Every motor needs a rating plate that can be read when it is bolted into a machine. It goes on the plastic rear cover, on the panel at 90° to the cable's side.

That panel is nearly a cylinder, with a radius of 29.8 mm at the cover's open edge and 29.5 mm at its rear, 26.5 mm further on. Ribs leave about 80° of it smooth, and the last 0.5 mm at the rear is bevelled. The text needs a field of at least 28 x 18 mm. The cover reaches 90 °C, is wiped with oily cloths, and must not be drilled. The plate may not lift at its corners. One per motor, 50,000 a year.

With no holes allowed and a curved panel, this is a self-adhesive film. I take polyester 0.1 mm thick: it stands 90 °C and oil, and is thin enough to lie on a 29.6 mm radius without springing off. It is cut on a steel-rule die.

The label covers 60° of the panel, an arc of 31 mm, and is 21 mm long, so the 28 x 18 mm field fits with a border. That leaves about 10° of smooth surface on each side before the ribs start to rise. An edge stuck across that hollow would lift first.

Along the motor, 21 mm leaves room before both the open edge and the rear bevel. The cover tapers by only 0.3 mm in radius over its length, so a plain rectangle curved to the mean radius lies flat without a wrinkle.

At a square corner a cloth would catch the film and lift it. So all four are rounded to a radius of 2 mm; that stays 1.3 mm clear of the text field.

The model, in FreeCAD:

```python
"""Label. Silver film, curved to the cap, which is the rear cover.

The origin is on the motor's axis, at the middle of the label's length, 11.3 from the cover's open edge; +y points to the middle of the panel.
Z_LABEL counts from the motor's mounting face, from which the open edge is 97 away.
"""

from math import cos, radians, sin
import FreeCAD as App
import Part
from FreeCAD import Vector

BODY_R = 29.5
REAR_FLARE = 0.3
LABEL_ARC, LABEL_T, Z_LABEL = 60, 0.1, (97.8, 118.8)
CORNER_R = 2  # a cloth would catch a square corner


def polar(r, angle):
    return Vector(r * cos(radians(angle)), r * sin(radians(angle)), 0)


r = BODY_R + REAR_FLARE / 2
start, end = 90 - LABEL_ARC / 2, 90 + LABEL_ARC / 2
length = Z_LABEL[1] - Z_LABEL[0]

profile = Part.Wire([
    Part.Arc(polar(r + LABEL_T, start), polar(r + LABEL_T, 90), polar(r + LABEL_T, end)).toShape(),
    Part.LineSegment(polar(r + LABEL_T, end), polar(r, end)).toShape(),
    Part.Arc(polar(r, end), polar(r, 90), polar(r, start)).toShape(),
    Part.LineSegment(polar(r, start), polar(r + LABEL_T, start)).toShape(),
])
part = Part.Face(profile).extrude(Vector(0, 0, length))
part.translate(Vector(0, 0, -length / 2))
part = part.makeFillet(CORNER_R, [e for e in part.Edges if e.Length < 2 * LABEL_T])  # the four edges through the film

result = part
Part.show(result)
```
